- Carries a gripper on a robot's wrist, with a camera and its light beside it.
- Datum: the wrist's face and axis, with x toward its pin hole.
- Wrist: ISO 9409-1-50-4-M6. Four M6 threads on a 50 mm circle at 45°, a 31.5 H7 bore 6 mm deep, and a 6 H7 pin hole at x = 25.
- Gripper on the far side, on the axis: flat base 88 mm across, M5 screws on a 78 mm circle at 115°, 155°, 295° and 335°.
- Camera, same side, axis at x = 125: body 44 mm square, M3 threads at (108, -17) and (142, 17).
- Light: two M4 studs at x = 87 and 163, y = 0.
- Cable bracket on the wrist's side: two M4 screws at x = 112 and 148, y = 0.
- Payload 10 kg in all, so keep it light. Coolant drips.
- 100 a year.

The gripper's base covers the wrist screws, so their heads must lie below the surface. That sets the thickness. Counterbores of 11 x 6.5 mm sink the 6 mm heads by 0.5 mm, and 3.5 mm of metal stays under them: 10 mm in all.

The outline follows what it carries: an 88 mm disc under the gripper and a 56 mm wide tongue under the camera. The tongue ends at x = 172, which leaves 7 mm of metal beyond the last stud's hole. Its corners have an 8 mm radius, so a large cutter can run round them.

A spigot of 31.44 mm, 4 mm long, centres the plate in the wrist's bore. The pin hole is 5.98 mm, a press fit, so the pin stays with the tool when it comes off.

6061 plate is light and holds M4 and M5 threads over the full 10 mm. Milling takes two set-ups, one for each face; tumbling then breaks the edges.

The part in CadQuery (millimetres):

```python
"""Tool plate. Carries the gripper on the flange's axis, and camera and light beside it."""

from math import cos, radians, sin
import cadquery as cq

FIT = 0.06
PRESS = 0.02
ISO_FLANGE = dict(pcd=50, pilot=31.5, pin=6)  # ISO 9409-1-50-4-M6
TOOL_PLATE = dict(d=88, t=10, tongue=56, reach=172, spigot=4, r=8, counterbore=(11, 6.5))
GRIPPER = dict(pcd=78, spread=20, turn=225)
CAMERA_X = 125
CAMERA_SCREWS = 34
LIGHT_POST_X = 38
ANCHOR_SCREWS = (112, 148)
CLEAR = {3: 3.4, 6: 6.6}


def polar(r, angle):
    return (r * cos(radians(angle)), r * sin(radians(angle)))


def gripper_screw_points():
    return [
        polar(GRIPPER["pcd"] / 2, GRIPPER["turn"] + side + spread)
        for side in (90, 270)
        for spread in (-GRIPPER["spread"], GRIPPER["spread"])
    ]


def light_post_points():
    return [(CAMERA_X + side * LIGHT_POST_X, 0) for side in (-1, 1)]


def camera_screw_points():
    return [(CAMERA_X + side * CAMERA_SCREWS / 2, side * CAMERA_SCREWS / 2) for side in (-1, 1)]


def anchor_screw_points():
    return [(x, 0) for x in ANCHOR_SCREWS]


p, f = TOOL_PLATE, ISO_FLANGE

tongue = cq.Workplane("XY").box(p["reach"], p["tongue"], p["t"], centered=(False, True, False))
spigot = (
    cq.Workplane("XY")
    .circle((f["pilot"] - FIT) / 2)
    .extrude(-p["spigot"])
    .faces("<Z")
    .edges()
    .chamfer(0.5)
)

plate = (
    cq.Workplane("XY")
    .circle(p["d"] / 2)
    .extrude(p["t"])
    .union(tongue)
    .edges("|Z")
    .fillet(p["r"])
    .union(spigot)
)

result = (
    plate.faces(">Z")
    .workplane(origin=(0, 0, 0))
    .polarArray(f["pcd"] / 2, 45, 360, 4)
    .cboreHole(CLEAR[6], *p["counterbore"])
    .pushPoints([(f["pcd"] / 2, 0)])
    .hole(f["pin"] - PRESS)
    .pushPoints(gripper_screw_points())
    .hole(5)
    .pushPoints(light_post_points() + anchor_screw_points())
    .hole(4)
    .pushPoints(camera_screw_points())
    .hole(CLEAR[3])
)
```
